The first reduction in a small servo needs a wheel, 5,000 a year, that slides sideways into a slot in the case and waits there, centred, until its pin is fitted. From the face of the bush it stands on, the slot runs from 0.2 to 1.5 mm, with side walls 8.55 mm from the axis; below 0.2 there is a round nest 5 mm across. A 9-tooth motor pinion (module 0.3, 20 degrees, shift +0.4) stands 9.45 mm away, from -0.3 to 1.5, and gives 8 mN m at stall. The wheel turns a tempered steel pinion through a 2.99 mm stub, from a shoulder at 1.15 down to 0.05; the pinion's bore is reamed after the two are joined, so nothing can be hardened then.

Nine teeth at 9.45 mm centres and module 0.3 leave room for 54 on this wheel, a ratio of 6. It is 16.56 mm across the tips, which clears the side walls by 0.27 mm.

The slot is only 1.3 mm high, so the toothed disc is 0.7 mm thick and runs clear of both faces. That is wide enough: the motor puts about 6 N on the teeth, for a contact stress of about 840 MPa at stall.

A disc so thin would sit crooked on its stub. A hub 4.9 mm across therefore lengthens the bore to 1.1 mm. The hub also drops at least 0.15 mm into the nest and centres the wheel there until the pin comes.

The steel is 42CrMo4, quenched and tempered as bar. It welds to the pinion's stub after preheating and needs no hardening later. The wheel is parted from the bar with its hub, reamed and hobbed.

The model, in CadQuery:

```python
"""First wheel, on its own axis. Heights are those in the servo's case: the face of the bush is at z = 14.2, and the deck, which is the slot's floor, at 14.4."""

from math import acos, cos, pi, radians, sin, tan
import cadquery as cq

MODULE = 0.3
TEETH = 54
SHIFT = -0.4
BACKLASH = 0.05
BOTTOM, TOP = 14.65, 15.35
PRESSURE_ANGLE = 20
FIRST_HUB_D = 4.9  # stands in the nest of the deck
STUB_D = 3
STUB_SHOULDER, STUB_END = TOP, 14.25
EDGE_BREAK = 0.1


def level(z):
    return cq.Workplane("XY", origin=(0, 0, z))


def gear_outline():
    """Involute teeth with round roots, the first tooth on +x."""
    pressure = radians(PRESSURE_ANGLE)
    pitch_r = MODULE * TEETH / 2
    base_r = pitch_r * cos(pressure)
    tip_r = MODULE * (TEETH + 2 + 2 * SHIFT) / 2
    root_r = MODULE * (TEETH - 2.5 + 2 * SHIFT) / 2
    thickness = MODULE * (pi / 2 + 2 * SHIFT * tan(pressure)) - BACKLASH
    start_r = max(base_r, root_r + MODULE / 2)

    def point(tooth, side, r):
        roll = acos(min(base_r / r, 1))
        half = thickness / (2 * pitch_r) + tan(pressure) - pressure - tan(roll) + roll
        angle = 2 * pi * tooth / TEETH + side * half
        return r * cos(angle), r * sin(angle)

    middle_r = (start_r + tip_r) / 2
    outline = level(BOTTOM).moveTo(*point(0, -1, start_r))
    for k in range(TEETH):
        outline = (
            outline.threePointArc(point(k, -1, middle_r), point(k, -1, tip_r))
            .threePointArc(point(k, 0, tip_r), point(k, 1, tip_r))
            .threePointArc(point(k, 1, middle_r), point(k, 1, start_r))
            .threePointArc(point(k + 0.5, 0, root_r), point(k + 1, -1, start_r))
        )
    return outline.close()


hub = level(STUB_END).circle(FIRST_HUB_D / 2).extrude(TOP - STUB_END)
bore = level(STUB_END).circle(STUB_D / 2).extrude(STUB_SHOULDER - STUB_END)

result = (
    gear_outline()
    .extrude(TOP - BOTTOM)
    .union(hub)
    .cut(bore)
    .faces(">Z")
    .edges(cq.selectors.NearestToPointSelector((0, 0, STUB_SHOULDER)))
    .chamfer(EDGE_BREAK)
)
```
